- Holds a motor's power and feedback receptacles and covers their leads.
- Datum: middle of its front edge, on the shield it stands on; x across, y rearward, z up.
- Receptacle plates: two, 31 mm square, against the front face at x ±17.7, z 17.2; each has M3 × 6 screws on a 24.6 mm square, through 1.5 mm of plate. The 25 mm nuts behind them reach y 5. Each plate seals on an O-ring of 26.5 mm bore and 1.5 mm cord.
- Leads: they leave the contacts at y 10 and turn down by y 25.
- Shield: M3 threads at x 0, y 5.3 and x ±29.9, y 26.4; an O-ring, up to 68 mm wide over its groove, lies in the shield.
- Room: 100 mm wide, y 0 to 31, z up to 45 mm.
- Earth current must pass through every joint. IP50, knocks from tools.
- 10,000 a year.

A hollow box with a thick front, thin walls and a foot suits die casting. It is A380, with a side core for the two receptacle openings, and only the front, the foot and the holes are machined.

The front wall is at least 8.1 mm thick. It holds blind M3 threads 5.3 mm deep, whose drill points end at 7 mm, so dust has no way in. The openings are 26.2 mm, to pass the nuts. A counterbore 1.15 mm deep sinks each O-ring, and the plate then seats on bare metal.

One long screw runs down through the front wall between the openings, with its head sunk in the roof. The other two sit on the foot behind. To leave room for their heads, the hood narrows from 68 to 46.5 mm. Its roof also falls, from 33.8 to 26 mm. The other walls are about 2.5 mm.

The foot is 69 mm wide, enough to cover the O-ring.

The part in CadQuery (millimetres):

```python
"""Connector housing."""

import math
import cadquery as cq

PITCH = {3: 0.5, 4: 0.7, 5: 0.8}
CLEARANCE = {3: 3.4, 4: 4.5}
DRILL_POINT = 140
STOCK = 0.5  # on the cast faces that are machined
DRAFT_OUT = 1.5
DRAFT_IN = 2
FLANGE_DRAFT = 1
CORD_GROOVE_DEPTH = 1.15
BODY = 89
SHIELD_END = 139.5
HOOD_AT, HOOD_Y = 108.5, BODY / 2
HOOD_W, HOOD_H, HOOD_FLAT, HOOD_CORNER = 68, 33.8, 12.7, 4.5
HOOD_BACK_W, HOOD_BACK_H, HOOD_L = 46.5, 26, 29.2
HOOD_WALL, HOOD_FRONT_WALL = 2.5, 8.1
FOOT_W, FOOT_T, FOOT_CORNER = 69, 3.2, 3
FOOT_L = SHIELD_END - HOOD_AT
FOOT_SCREW_X, FOOT_SCREW_AT, TOP_SCREW_AT, TOP_BORE_D, TOP_BORE_DEPTH = 29.9, 134.9, 113.8, 6, 3.5
SOCKET_X = 17.7
SOCKET_Y = 61.7
PLATE_SCREWS = 24.6
PLATE_THREAD, HOOD_HOLE, PLATE_RING_SEAT = 5.3, 26.2, 29.6  # an O-ring lies in a counterbore, and the plate seats on metal


def tan(degrees):
    return math.tan(math.radians(degrees))


def drill_depth(size, thread):
    return thread + 2.5 * PITCH[size]


def tapped(size, thread):
    """A blind tapped hole that runs from y = 0 toward +y, with its tap drill and point."""
    core, depth = (size - PITCH[size]) / 2, drill_depth(size, thread)
    return (
        cq.Workplane("XY")
        .polyline([(0, 0), (size / 2, 0), (size / 2, thread), (core, thread), (core, depth), (0, depth + core / tan(DRILL_POINT / 2))])
        .close()
        .revolve(360, (0, 0, 0), (0, 1, 0))
    )


PLATE_HOLES = [(i * PLATE_SCREWS / 2, j * PLATE_SCREWS / 2) for i in (1, -1) for j in (1, -1)]
HOOD_SCREWS = [(0, TOP_SCREW_AT), (FOOT_SCREW_X, FOOT_SCREW_AT), (-FOOT_SCREW_X, FOOT_SCREW_AT)]  # x and station, the distance behind the motor's mounting face; this part's front is at station HOOD_AT
SOCKETS = [(side * SOCKET_X, SOCKET_Y - HOOD_Y) for side in (1, -1)]


def hood_section(y, width, height, radius, low, lean=0):
    """The wire of a cross section with drafted sides and rounded top corners."""
    bottom = width / 2 - low * tan(FLANGE_DRAFT)
    top = width / 2 - height * tan(FLANGE_DRAFT)
    reach = radius / tan((90 + FLANGE_DRAFT) / 2)
    side_x = top + reach * math.sin(math.radians(FLANGE_DRAFT))
    side_y = height - reach * math.cos(math.radians(FLANGE_DRAFT))
    plane = cq.Plane(origin=(0, y, 0), xDir=(1, 0, 0), normal=(0, -1, -tan(lean)))
    return (
        cq.Workplane(plane)
        .moveTo(bottom, low)
        .lineTo(side_x, side_y)
        .tangentArcPoint((top - reach, height), relative=False)
        .lineTo(reach - top, height)
        .tangentArcPoint((-side_x, side_y), relative=False)
        .lineTo(-bottom, low)
        .close()
        .val()
    )


def hood_room(low):
    """The hollow of the connector housing, down to z = low."""
    wall, radius = HOOD_WALL, HOOD_CORNER - HOOD_WALL
    sections = [
        hood_section(HOOD_FRONT_WALL, HOOD_W - 2 * wall, HOOD_H - wall, radius, low, -DRAFT_IN),
        hood_section(HOOD_FLAT - 0.7, HOOD_W - 2 * wall, HOOD_H - wall, radius, low),
        hood_section(HOOD_L - wall, HOOD_BACK_W - wall, HOOD_BACK_H - wall / 2, radius, low, DRAFT_IN),
    ]
    return cq.Workplane(obj=cq.Solid.makeLoft(sections, True))


def connector_housing_casting():
    shell = cq.Solid.makeLoft(
        [
            hood_section(-STOCK, HOOD_W, HOOD_H, HOOD_CORNER, 1),
            hood_section(HOOD_FLAT, HOOD_W, HOOD_H, HOOD_CORNER, 1),
            hood_section(HOOD_L, HOOD_BACK_W, HOOD_BACK_H, HOOD_CORNER, 1, DRAFT_OUT),
        ],
        True,
    )
    foot = (
        cq.Workplane("XY", origin=(0, 0, -STOCK))
        .moveTo(FOOT_W / 2, -2)
        .lineTo(FOOT_W / 2, FOOT_L - FOOT_CORNER)
        .tangentArcPoint((FOOT_W / 2 - FOOT_CORNER, FOOT_L), relative=False)
        .lineTo(FOOT_CORNER - FOOT_W / 2, FOOT_L)
        .tangentArcPoint((-FOOT_W / 2, FOOT_L - FOOT_CORNER), relative=False)
        .lineTo(-FOOT_W / 2, -2)
        .close()
        .extrude(FOOT_T + STOCK, taper=DRAFT_IN)
    )
    casting = cq.Workplane(obj=shell).faces(">Y").edges("not(<Z)").fillet(2).union(foot).cut(hood_room(-2))
    # The two pins of the side core that forms the front face
    for x, z in SOCKETS:
        pin = cq.Solid.makeCone(
            HOOD_HOLE / 2 + 0.1, HOOD_HOLE / 2 - 0.2, HOOD_FRONT_WALL + 4 * STOCK,
            cq.Vector(x, -STOCK, z), cq.Vector(0, 1, 0),
        )
        casting = casting.cut(cq.Workplane(obj=pin))
    return casting


# The front and the underside are machined to y = 0 and z = 0
machined = cq.Workplane("XY").box(2 * FOOT_W, 2 * FOOT_W, 2 * FOOT_W, centered=(True, False, False))

hood = (
    connector_housing_casting()
    .intersect(machined)
    .copyWorkplane(cq.Workplane("XY", origin=(0, 0, HOOD_H)))
    .pushPoints([(0, TOP_SCREW_AT - HOOD_AT)])
    .cboreHole(CLEARANCE[3], TOP_BORE_D, TOP_BORE_DEPTH)
    .copyWorkplane(cq.Workplane("XY", origin=(0, 0, FOOT_T)))
    .pushPoints([(x, station - HOOD_AT) for x, station in HOOD_SCREWS[1:]])
    .hole(CLEARANCE[3])
    .copyWorkplane(cq.Workplane("XZ"))
    .pushPoints(SOCKETS)
    .circle(PLATE_RING_SEAT / 2)
    .cutBlind(-CORD_GROOVE_DEPTH)
)

plate_hole = tapped(3, PLATE_THREAD)
for socket_x, socket_z in SOCKETS:
    for x, z in PLATE_HOLES:
        hood = hood.cut(plate_hole.translate((socket_x + x, 0, socket_z + z)))

result = hood
```
